Where a gantry's belt turns from the side onto the crossbeam, its smooth back runs over an idler through 90 degrees. The belt is 8 mm wide. Its cords must pass 7.38 mm from the idler's axis, and its back lies 0.38 mm inside them. The idler turns on two ball bearings, 4 x 9 x 4 mm, whose inner rings are kept 2.4 mm apart by a sleeve with a 5.2 mm collar. The holder leaves a gap 11.5 mm high, and its wall stands 9 mm from the axis. At 1 m/s the idler makes about 1,300 rpm, and a motor stall loads it with 235 N. It starts and stops with every move along the beam, so it should be light. Production is 3,200 a year.

The cord line fixes the track at 14 mm across. The bearings fix most of the inside, which leaves the length, the flanges and the web to choose.

I turn it from 6061 bar, which is light and leaves 2.5 mm of wall between track and bearing. The length is 10.4 mm: two 4 mm bearing seats and a 2.4 mm web that matches the sleeve's collar, so inner and outer rings are spaced alike. The web's bore is 7.8 mm. It touches only the outer rings and clears the collar by 1.3 mm all round.

The seats are 8.99 mm for a light press, because the outer ring is the one that turns under the load. Flanges 0.8 mm thick and 15 mm across leave a track of 8.8 mm, so the belt has 0.4 mm on each side. They stay 1.5 mm from the holder's wall. Anodising hardens the track.

The part in CadQuery (millimetres):

```python
"""Corner idler."""

import cadquery as cq

LEAD = 0.3
RING_FIT = 0.01
PULLEY_L, FLANGE_T = 10.4, 0.8  # the two flanges leave the belt 0.4 mm each way
IDLER_BEARING = (4, 9, 4)
IDLER_WEB_D = 7.8
CORNER_D = 14
CORNER_FLANGE_D = 15

seat, depth = IDLER_BEARING[1] - RING_FIT, IDLER_BEARING[2]
pulley = (
    cq.Workplane("XY")
    .circle(CORNER_FLANGE_D / 2)
    .extrude(FLANGE_T)
    .faces(">Z")
    .workplane()
    .circle(CORNER_D / 2)
    .extrude(PULLEY_L - 2 * FLANGE_T)
    .faces(">Z")
    .workplane()
    .circle(CORNER_FLANGE_D / 2)
    .extrude(FLANGE_T)
    .faces(">Z")
    .workplane()
    .hole(IDLER_WEB_D)
    .faces(">Z")
    .workplane()
    .hole(seat, depth)
    .faces("<Z")
    .workplane()
    .hole(seat, depth)
    .faces("<Z or >Z")
    .edges(cq.selectors.RadiusNthSelector(0))
    .chamfer(LEAD)
)

result = pulley
```
